Six leads rise through the hollow first axis of a robot and must be held where they come out, so that they twist only below that point as the axis turns ±170°. Take that axis as the datum, with z = 0 on the turret's floor.

The leads pass through a split rubber grommet, 44.8 mm across and 12 mm thick, centred on the axis. Two M5 threads in the floor at x −21, y ±27 carry sleeves 10 mm across and 32 mm high, for your part to stand on. A motor's flat side, 100 mm wide, stands at x −32.5. The fitter reaches in from the right or from above, and must be able to let go of the leads again. We need 200 a year, for dry air inside a cover.

The grommet has to be squeezed evenly and released again, so I make a slit ring rather than two loose halves. It is milled from 12 mm 6061-T6, as thick as the grommet.

The bore is 44 mm, which already grips the rubber by 0.8 mm. A 3.3 mm slit at the front, between two lugs, is drawn together by an M4 screw from the right. Closed fully, it would take 3.3/π, or about 1 mm, off the bore, but the ring can't bear that. It needs about 580 N at the screw, 54.5 mm from the middle of the 6 mm wall behind the bore: 580 × 54.5 / (12 × 6²/6) is about 440 MPa, and 6061-T6 yields at 276. So the screw may close half the slit at most, which takes 0.5 mm off the bore.

Two ears with 5.5 mm holes stand on the sleeves. They lie behind the axis, away from the slit, so the ring can close while the ears stay bolted. The rear edge ends at x −28: that leaves a 6 mm wall behind the bore and 4.5 mm to the motor.

The M4 screw's head must sit flat on the right lug. It is 7 mm across and reaches back to x 26. A 3.2 mm radius at the lug's root would run out only at x 27.2, and lift the head's edge by 0.2 mm. So the roots of both lugs have a radius of 1.6 mm, which runs out at x 25.6, 0.4 mm short of the head. The slit needs a 3 mm cutter anyway, and the same cutter mills these corners.

The model, in OpenSCAD:

```openscad
/*
Harness clamp. Stands on two sleeves round the first axis, and turns with the turret; its screw narrows the slit to grip the grommet.
Here z = 0 is the clamp's underside, 32 above the turret's floor.
*/

$fn = 96;
eps = 0.01;

lead_in = 0.5;  // chamfer at seats and spigots
clear_4 = 4.5;
clear_5 = 5.5;

t = 12;
grip = 44;
ears = [[-21, -27], [-21, 27]];
slit = 3.3;
screw = 29.5;
screw_d = 4;
lug = [35, 8];

// Corners (x, y, radius) of the half at +y
// The radius at the lugs' roots is small, so that it runs out before the screw's head
half_shape = [[lug[0], lug[1], 1.5], [24, lug[1], 1.6], [24, 20, 10], [-10, 34, 20], [-28, 34, 6]];
grip_shape = concat(half_shape, [for (i = [len(half_shape) - 1 : -1 : 0])
    [half_shape[i][0], -half_shape[i][1], half_shape[i][2]]]);

function xy(c) = [c[0], c[1]];
function unit(v) = v / norm(v);

// Points of the arc that rounds corner p between its neighbours a and b
function rounded(a, p, b, r) =
    let (
        u = unit(a - p),
        v = unit(b - p),
        half = acos(u * v) / 2,
        centre = p + unit(u + v) * r / sin(half),
        start = p + u * r / tan(half) - centre,
        from = atan2(start[1], start[0]),
        sweep = (180 - 2 * half) * sign(cross(-u, v)),
        n = ceil(192 * abs(sweep) / 360)
    )
    [for (i = [0 : n]) centre + r * [cos(from + sweep * i / n), sin(from + sweep * i / n)]];

module outline(corners) {
    n = len(corners);
    polygon([for (i = [0 : n - 1])
        each rounded(xy(corners[(i + n - 1) % n]), xy(corners[i]), xy(corners[(i + 1) % n]), corners[i][2])]);
}

module grommet_seat() {
    translate([0, 0, -1])
        cylinder(d = grip, h = t + 1 + eps, $fn = 192);
    translate([0, 0, t - lead_in])
        cylinder(r1 = grip / 2, r2 = grip / 2 + lead_in + eps, h = lead_in + eps, $fn = 192);
}

module ear_holes() {
    for (p = ears)
        translate([p[0], p[1], -1])
            cylinder(d = clear_5, h = t + 2);
}

module slit_cut() {
    translate([16, -slit / 2, -1])
        cube([lug[0] + 4 - 16, slit, t + 2]);
}

module clamp_screw() {
    translate([screw, -lug[1] - 1, t / 2])
        rotate([-90, 0, 0]) {
            // screw hole, up to the slit
            cylinder(d = clear_4, h = lug[1]);
            // clamp thread
            cylinder(d = screw_d, h = 2 * lug[1] + 2);
        }
}

difference() {
    linear_extrude(t) outline(grip_shape);
    grommet_seat();
    ear_holes();
    slit_cut();
    clamp_screw();
}
```
